A customer fits this one-armed lever to a model servo to pull a pushrod. Datum: the end of its hub that faces the servo, on the shaft's axis.

- The shaft is 3.3 mm across, with 20 rounded serrations 0.08 mm deep. It enters to height 2.2 and has a 1.0 mm pilot hole, 3.7 mm deep.
- The fixing screw is a 1.2 x 4 mm tapping screw, its head 2.3 mm across and 1 mm high.
- A fixed boss on the servo, 2.2 mm across, stands 4.15 mm from the axis and reaches height 0.1. The lever swings over it.
- Pushrod wire is 0.7 mm, hooked in at a choice of distances from 5 to 8 mm.
- Worst torque: 24.5 mN m.
- The top of the screw stays under height 5.
- Made at 500,000 a year, and pushed on and off by hand.

PA6 is tough enough for a lever that is pushed on by hand and knocked in use, and at this volume it is moulded. The hub is 4.8 mm across and 3.8 mm high. It lifts the 1.0 mm arm to a height of 2.8 mm, well over the boss, and its own side clears the boss by 0.65 mm.

The serrated socket is 0.04 mm tight on the shaft and has a chamfered mouth to find it. Above the socket, 0.8 mm of material lies under the screw's head. That leaves 3.2 mm of thread in the 3.7 mm pilot hole.

Three 0.8 mm holes lie 5, 6.5 and 8 mm out. At the outer hole a stall pulls with 24.5 / 8 = 3.1 N. At the hub's edge the arm is 2.96 mm wide, so it sees 3.1 x 5.6 / (1.0 x 2.96² / 6) = 12 MPa, which PA6 carries easily.

The part in CadQuery (millimetres):

```python
"""Single horn, lying on its outer face. The brief's datum is at z = 3.8, and its heights run down from there."""

import math
import cadquery as cq

DRAFT = 0.5
LEAD_IN = 0.15
TIGHT = 0.04
SHAFT_D = 3.3
SERRATIONS, SERRATION_DEPTH = 20, 0.08
HUB_D, HUB_H, SOCKET_DEPTH = 4.8, 3.8, 2.2
ARM_T, ARM_ROOT_W, ARM_TIP_W = 1.0, 3.2, 2.4
LONG_ARM = 8
LINK_HOLE, LINK_PITCH = 0.8, 1.5
HEAD_RECESS_D, HEAD_RECESS_H, SCREW_CLEARANCE_D = 3.0, 0.8, 1.3


def polar(radius, angle):
    return radius * math.cos(math.radians(angle)), radius * math.sin(math.radians(angle))


def serration(plane, diameter, count=SERRATIONS, depth=SERRATION_DEPTH):
    """The outline of the socket, with fine rounded teeth to match the shaft's."""
    middle, step = (diameter - depth) / 2, 180 / count
    outline = plane.moveTo(*polar(middle, -0.5 * step))
    for k in range(2 * count):
        crest = diameter / 2 - depth * (k % 2)
        outline = outline.threePointArc(polar(crest, k * step), polar(middle, (k + 0.5) * step))
    return outline.close()


arm = (
    cq.Workplane("XY")
    .moveTo(0, -ARM_ROOT_W / 2)
    .lineTo(LONG_ARM, -ARM_TIP_W / 2)
    .threePointArc((LONG_ARM + ARM_TIP_W / 2, 0), (LONG_ARM, ARM_TIP_W / 2))
    .lineTo(0, ARM_ROOT_W / 2)
    .close()
    .pushPoints([(LONG_ARM - k * LINK_PITCH, 0) for k in range(3)])
    .circle(LINK_HOLE / 2)
    .extrude(ARM_T)
)
hub = cq.Workplane("XY").circle(HUB_D / 2).extrude(HUB_H, taper=DRAFT)
socket = serration(cq.Workplane("XY", origin=(0, 0, HUB_H)), SHAFT_D - TIGHT).extrude(-SOCKET_DEPTH)
head_recess = cq.Workplane("XY").circle(HEAD_RECESS_D / 2).extrude(HEAD_RECESS_H)

result = (
    arm.union(hub)
    .cut(socket)
    .faces(">Z")
    .workplane(origin=(0, 0, HUB_H))
    .cskHole(SCREW_CLEARANCE_D, SHAFT_D + 2 * LEAD_IN, 90, depth=HUB_H)
    .cut(head_recess)
)
```
